An end block that carries a belt pulley is screwed to the end of an aluminium beam, and it has to go back to the same place after service. Please design the locator for that joint. Take the joint face as datum. Block and beam each have an 8.0 mm seat, 3.2 mm deep, round two of their M5 screws, 144 mm apart. The screw passes through the middle of the seat. The two faces must close fully, since belt tension presses them together with 3,200 N. The locator sees only sideways forces while the screws are loose, and small ones after. Indoor use, light oil. Two sit at each end of the axis: 2,000 a year.

A ring round the screw locates the joint without needing extra holes. It is turned from 11SMnPb30 bar, parted off, faced, tumbled and blackened; free-cutting steel suits a small turned part with hardly any load.

The outside is 7.95 mm, a 0.05 mm slide fit in each 8.0 mm seat. Over 144 mm the play of both seats lets the block tilt by no more than 0.1 / 144 rad, about 0.04°. The 5.5 mm hole clears an M5 screw, so the screw never does the locating, and leaves a wall of 1.2 mm.

The two seats offer 6.4 mm of depth. At 6 mm long the sleeve can't hold the faces apart. Chamfers of 0.3 mm on both outer edges lead it in from either end.

The part in FreeCAD (millimetres):

```python
"""Locating sleeve. z = 0 is one end; the joint face lies at mid-length, z = 3."""

import FreeCAD as App
import Part
from FreeCAD import Vector

PILOT_PLAY = 0.05
CLEAR = {2: 2.4, 4: 4.5, 5: 5.5, 6: 6.6}  # clearance holes, ISO 273
SLEEVE_D = 8
SLEEVE_L = 6

sleeve = Part.makeCylinder((SLEEVE_D - PILOT_PLAY) / 2, SLEEVE_L)
outer_edges = [e for e in sleeve.Edges if isinstance(e.Curve, Part.Circle)]
sleeve = sleeve.makeChamfer(0.3, outer_edges)
sleeve = sleeve.cut(Part.makeCylinder(CLEAR[5] / 2, SLEEVE_L + 2, Vector(0, 0, -1)))

result = sleeve
Part.show(result)
```
